We need the body of a plug-in battery pack for an outdoor robot. Datum: the middle of the deck's opening, x forward, z up from the deck's top.

The opening is 185 x 144.5 mm with both front corners cut off 14.9 mm; the hull's floor is at z -129. From x -66 rearward the floor rises at 45 degrees, to z -103 below the opening's rear edge. Under the deck a rubber lip stands 2 mm into the opening all round and closes on the pack, to keep water out. The pack holds two 2.5 kg blocks, each 151 long, 65 wide and 95 high, side by side at the rear, on and between foam pads pressed to 2.75 mm. A power plug sits at x 79.5 with its seat at z -100. Its 10 x 28 mm nose points down through the case, and two 2.9 mm tapping screws hold it 46 mm apart.

A lid with a foam seal 3 mm wide closes the top, with tapping screws at x -96.5 and 98, y ±58. M5 thumb screws at x -98 and 99 hold the pack to the deck. It must go in one way only. 80 a year.

Eighty cases a year do not pay for a mould, so this one is laser-sintered in PA12. It needs no draft, and its walls can stay straight and close to the opening.

The body leaves 1.5 mm of play all round and repeats the two cut corners at 14 mm, so it cannot enter the wrong way round. A 4 mm chamfer round the bottom leads it in. At the rear, 4 mm would clear the rising floor by only 0.5 mm. A bent and welded hull can scatter by more, and the pack would then stand on the hull and not on its flange. So the chamfer on the rear bottom edge is 5.5 mm, which leaves 1.6 mm with the pack in the middle of the opening; the thumb screws, in their 5.5 mm holes, hold it there to 0.25 mm. A 3 mm chamfer fills the corner inside. It keeps the wall there at 3.2 mm and stays 1.8 mm clear of the blocks. The body hangs by an 8 mm flange that reaches about 13 mm over the deck at each end and takes the thumb screws.

The walls are 3 mm and the floor under the blocks is 4 mm; the 4 mm chamfer leaves 2.1 mm at the corner between them along the sides. The block room is 156.5 x 135.5 mm: the blocks plus a pressed pad at each outer side. A 2.5 mm partition keeps them off the plug, which has its own raised seat and a slot with 0.6 mm of play for its nose. A rebate 1.4 mm deep round the top holds the lid's foam ring.

The model, in CadQuery:

```python
"""Battery case. Hangs from the rear deck by its flange. Behind the partition lie the blocks, before it the plug.

The origin is on the ground under the robot's middle axle; the brief's datum lies at x -258.5, z 203.96.
"""

import math
import cadquery as cq


def inside(limits, wall):
    return limits[0] + wall, limits[1] - wall


PLATE = 4.76
CLEAR = {2: 2.4, 2.5: 2.9, 3: 3.4, 4: 4.5, 5: 5.5, 6: 6.6, 8: 9, 10: 11, 12: 12.5}  # clearance holes, up to M10 as ISO 273 medium
BOTH = (-1, 1)
RIM_TOP = 198
GASKET_FITTED = 1.2
DECK_Z = RIM_TOP + GASKET_FITTED
DECK_TOP = DECK_Z + PLATE
PACK_X, PACK_W, PACK_Z, PACK_WALL, PACK_FLOOR = (-349.5, -167.5), 141.5, 96, 3, 100
PACK_FLANGE_X, PACK_FLANGE_W, PACK_FLANGE_T = (-364, -152.5), 145, 8
PACK_TOP = DECK_TOP + PACK_FLANGE_T
PACK_KEY, PACK_NOSE = 14, 4  # the front corners of pack and bay are cut off, so that it goes in one way only
PACK_TAIL, PACK_TAIL_FILL = 5.5, 3  # chamfer of the rear bottom edge, clear of the hull's rising floor; the one that fills the corner inside it
PACK_SEAL, PACK_SEAL_SEAT = (3, 2), 1.4  # foam ring under the lid: width, thickness; depth of its rebate
PARTITION_X, PARTITION_TOP = (-190, -187.5), 185
PACK_LID_SCREWS = [(x, s * 58) for x in (-355, -160.5) for s in BOTH]
PACK_THUMB_SCREWS = [(-356.5, 0), (-159.5, 0)]
DOCK_X, DOCK_NOSE, DOCK_EARS, DOCK_PAD = -179, (10, 28), 46, 104  # blind-mate connector
DOCK_SCREWS = [(DOCK_X, s * DOCK_EARS / 2) for s in BOTH]


def at_z(z, x=0):
    return cq.Workplane("XY", origin=(x, 0, z))


def block(xs, width, zs):
    """A box between two pairs of limits, centred across the robot."""
    return at_z(zs[0], sum(xs) / 2).rect(xs[1] - xs[0], width).extrude(zs[1] - zs[0])


def drill(points, z, d, depth):
    return at_z(z).pushPoints(points).circle(d / 2).extrude(-depth)


def pack_outline(grow=0):
    """Sketches the pack's keyed section, so much larger all round."""
    (rear, front), half, radius = inside(PACK_X, -grow), PACK_W / 2 + grow, 4 + grow
    key = PACK_KEY + grow * (2 - math.sqrt(2))
    side = [(front, half - key), (front - key, half), (rear, half)]
    corners = side + [(x, -y) for x, y in side[::-1]]
    return cq.Sketch().polygon(corners + corners[:1]).vertices().fillet(radius)


def wedge(wall, floor, size):
    """Fills the rear bottom corner, across the pack."""
    x, z = PACK_X[0] + wall - 0.5, floor - 0.5  # each wedge reaches 0.5 past the faces that it meets
    return (
        cq.Workplane("XZ")
        .polyline([(x, z), (x + size + 1, z), (x, z + size + 1)])
        .close()
        .extrude(PACK_W / 2 - wall + 0.5, both=True)
    )


case = (
    at_z(PACK_Z)
    .placeSketch(pack_outline())
    .extrude(DECK_TOP - PACK_Z)
    .faces("<Z")
    .edges()
    .chamfer(PACK_NOSE)
)
flange = block(PACK_FLANGE_X, PACK_FLANGE_W, (DECK_TOP, PACK_TOP)).edges("|Z").fillet(6)
case = case.union(flange)

# the room inside, less the partition and the pad under the plug
room = (
    at_z(PACK_FLOOR)
    .placeSketch(pack_outline(-PACK_WALL))
    .extrude(PACK_TOP - PACK_FLOOR)
    .cut(block(PARTITION_X, PACK_W, (PACK_FLOOR, PARTITION_TOP)))
    .cut(block((PARTITION_X[1], PACK_X[1]), PACK_W, (PACK_FLOOR, DOCK_PAD)))
)
case = case.cut(room)

case = case.union(wedge(PACK_WALL, PACK_FLOOR, PACK_TAIL_FILL))
case = case.cut(wedge(0, PACK_Z, PACK_TAIL))

seal_wall = PACK_WALL - PACK_SEAL[0] - 0.3
rebate = (
    block(inside(PACK_X, seal_wall), PACK_W - 2 * seal_wall, (PACK_TOP - PACK_SEAL_SEAT, PACK_TOP))
    .edges("|Z")
    .fillet(5)
)
case = case.cut(rebate)

nose = at_z(DOCK_PAD, DOCK_X).rect(DOCK_NOSE[0] + 0.6, DOCK_NOSE[1] + 0.6).extrude(PACK_Z - DOCK_PAD)
case = (
    case.cut(nose)
    .cut(drill(DOCK_SCREWS, DOCK_PAD, 2.3, PACK_FLANGE_T))
    .cut(drill(PACK_LID_SCREWS, PACK_TOP, 2.3, PACK_FLANGE_T))
    .cut(drill(PACK_THUMB_SCREWS, PACK_TOP, CLEAR[5], PACK_FLANGE_T))
)

result = case
```
